- Fixed axle for the front pulley of a belt track; it must also set the belt's tension.
- Datum: the hull's outer face, measured outward.
- Pulley bearings: two 15 x 28 x 7, at 6 to 13 mm and 39 to 46 mm; inner rings 19.2 mm across.
- The hull offers one M5 thread, 2 mm from the pulley's nominal axis: 0.5 mm toward the drive pulley and 1.9 mm below. Its face ends 6 mm from that axis, on the side away from the drive pulley.
- Travel wanted: at least 1 mm away from the drive pulley and 2 mm toward it.
- Belt and pulley end at 51.3 mm. Beyond them a side plate is screwed on, from 52.5 mm outward. In it is a round space of 25 mm diameter, up to 56.3 mm, then an 8.6 mm hole to the outside, both centred on the thread.
- Tension must be held by one tool while another locks it, both from outside, before the side plate goes on.
- Load: up to 600 N of belt pull, midway between the bearings.
- Wet surroundings. 80 a year.

One thread, 2 mm off the pulley's axis, suggests an eccentric: turning the axle about its screw moves the pulley, and no slide is needed. The pulley can go 1.5 mm away from the drive pulley and 2.5 mm toward it. The 5.1 mm hole runs right through, 2 mm off centre.

It is turned from 7075 bar. The foot is 19 mm across and stops the first bearing; the journal is 14.98 mm, and a circlip groove at 46 mm keeps the second one on. At the step the belt gives 600 N x 20 mm = 12 N m, or under 40 MPa. At the foot it is 15.6 N m. The screw's clamping force, some 4 kN with at least 7.5 mm to the foot's edge on the drive pulley's side, resists 30 N m. On the other side the foot overhangs the hull by up to 5 mm, but there the belt's pull only tends to lift it.

The outer end is milled to a 13 mm hexagon up to 56 mm, so 4.75 mm of it stand clear of the belt for a spanner. The 8.5 mm screw head lies within the flats, and a key can tighten it meanwhile. With the side plate on, only the key gets in, so the plate must come off before the screw is loosened or the tension set again.

CAD program (build123d, mm):

```python
"""Idler axle."""

from build123d import *

HULL_HALF = 103
BEARINGS = {"688": (8, 16, 5, 10.6), "6001": (12, 28, 8, 17.1), "6800": (10, 19, 5, 12.9), "6805": (25, 37, 7, 28.8),
            "6902": (15, 28, 7, 19.2)}  # bore, outside, width, inner ring
IDLER_BEARING_Y = (109, 142)
HEX_Y = (151.5, 159)
THROW = 2
THROW_HEX = 13
THROW_BORE = 5.1
METAL_FIT = 0.02
CIRCLIPS = {8: (7.6, 0.8, 11), 12: (11.5, 1, 16), 15: (14.3, 1, 19.5)}  # DIN 471: groove, thickness, outside
UP = (0, 0, 1)
DOWN = (0, 0, -1)
STANDING = (Align.CENTER, Align.CENTER, Align.MIN)
CUT = Mode.SUBTRACT


def rods(places, d, length, way=UP, mode=Mode.ADD):
    """Round bosses that start at the places and run along way."""
    with Locations(*[Plane(origin=p, z_dir=way) for p in places]):
        Cylinder(d / 2, length, align=STANDING, mode=mode)


def holes(places, d, depth, way=DOWN):
    rods(places, d, depth, way, CUT)


def outline(points, plane=Plane.XY):
    """A closed outline; a third value rounds that corner."""
    with BuildSketch(plane) as sketch:
        with BuildLine():
            Polyline(*[p[:2] for p in points], close=True)
        make_face()
        for p in points:
            if len(p) > 2 and p[2]:
                fillet(sketch.vertices().sort_by_distance((p[0], p[1], 0))[0], p[2])
    return sketch.sketch


def turned(points, mode=Mode.ADD, axis=Axis.Z):
    """A body of revolution through (diameter, place along the axis); a third value rounds that corner."""
    if axis == Axis.Z:
        revolve(outline([(p[0] / 2, *p[1:]) for p in points], Plane.XZ), axis, mode=mode)
    else:
        revolve(outline([(p[1], p[0] / 2, *p[2:]) for p in points]), axis, mode=mode)


def hexagon(across, z0, z1, mode=Mode.ADD):
    with BuildSketch(Plane.XY.offset(z0)) as sketch:
        RegularPolygon(across / 2, 6, major_radius=False)
    extrude(sketch.sketch, z1 - z0, mode=mode)


def clip_groove(shaft, at, d=None):
    """The corners of a DIN 471 groove that begins at the given place."""
    groove, width, d = CIRCLIPS[shaft][0], CIRCLIPS[shaft][1] + 0.1, d or shaft
    return [(d, at), (groove, at), (groove, at + width), (d, at + width)]


IDLER_SEAT = [y - HULL_HALF for y in IDLER_BEARING_Y]
JOURNAL_D, HEX_Z, AXLE_L = BEARINGS["6902"][0] - METAL_FIT, *(y - HULL_HALF for y in HEX_Y)
IDLER_AXLE = [(0, 0), (19, 0), (19, IDLER_SEAT[0] - 0.5), (18, IDLER_SEAT[0]), (JOURNAL_D, IDLER_SEAT[0]), *clip_groove(15, IDLER_SEAT[1] + BEARINGS["6902"][2], JOURNAL_D),
              (JOURNAL_D, AXLE_L - 0.3), (JOURNAL_D - 0.6, AXLE_L), (0, AXLE_L)]

with BuildPart() as axle:
    turned(IDLER_AXLE)
    with BuildPart(mode=CUT):  # a 13 spanner turns and holds it, while a key tightens the screw, whose head lies within the flats
        rods([(0, 0, HEX_Z)], JOURNAL_D + 2, AXLE_L - HEX_Z)
        hexagon(THROW_HEX, HEX_Z, AXLE_L, CUT)
    holes([(THROW, 0, AXLE_L)], THROW_BORE, AXLE_L)  # one screw from outside clamps it to the hull

result = axle.part
```
